On a heavy transfer cart, a rocking beam made of two side plates carries a swivel castor at one end. This part joins the castor to the beam. Datum: the castor's swivel axis and its top face.

- The side plates' inner faces stand 75 mm to each side of the axis.
- The castor's top plate is 150 × 190 mm and 10 mm thick, with the long side along the beam.
- Its four M12 screws stand at ±60 mm across and ±80 mm along. They come from below and are 25 mm long.
- Load: 9 kN upward, acting up to 60 mm off the axis in any direction.
- The castor must be replaceable from below, with no nut to hold above.
- 20 a year.

With no access for nuts, the M12 threads must be in the part itself. The screws reach 15 mm beyond the castor's plate, so a 20 mm plate takes all of that, with 5 mm to spare.

The load presses the castor's plate up against this one, so the screws don't carry it. Bending is worst when the load stands 60 mm off along the beam, midway between the side plates and 35 mm from the plate's end. As a point load on a simply supported span of 150 mm it gives 9,000 × 150 / 4 = 337,500 N mm. If only 70 mm of the plate's length carries that, the section is 70 × 20² / 6 = 4,667 mm³ and the stress 72 MPa, about a fifth of S355's yield. Thread length therefore sets the thickness, not strength.

The outline is 150 × 190 mm, equal to the castor's plate, so it backs that plate fully and fills the gap between the sides. I use S355, laser-cut. The threads are cut after welding, square to the finished beam.

CAD program (CadQuery, mm):

```python
"""Rocker foot."""

import cadquery as cq

PAD_T = 20
CASTOR_BOLTS = (120, 160)
CASTOR_PLATE = (CASTOR_BOLTS[0] + 30, CASTOR_BOLTS[1] + 30)

foot = (
    cq.Workplane("XY")
    .box(*CASTOR_PLATE, PAD_T, centered=(True, True, False))
    .faces(">Z")
    .workplane()
    .rarray(*CASTOR_BOLTS, 2, 2)
    .hole(12)
)

result = foot
```
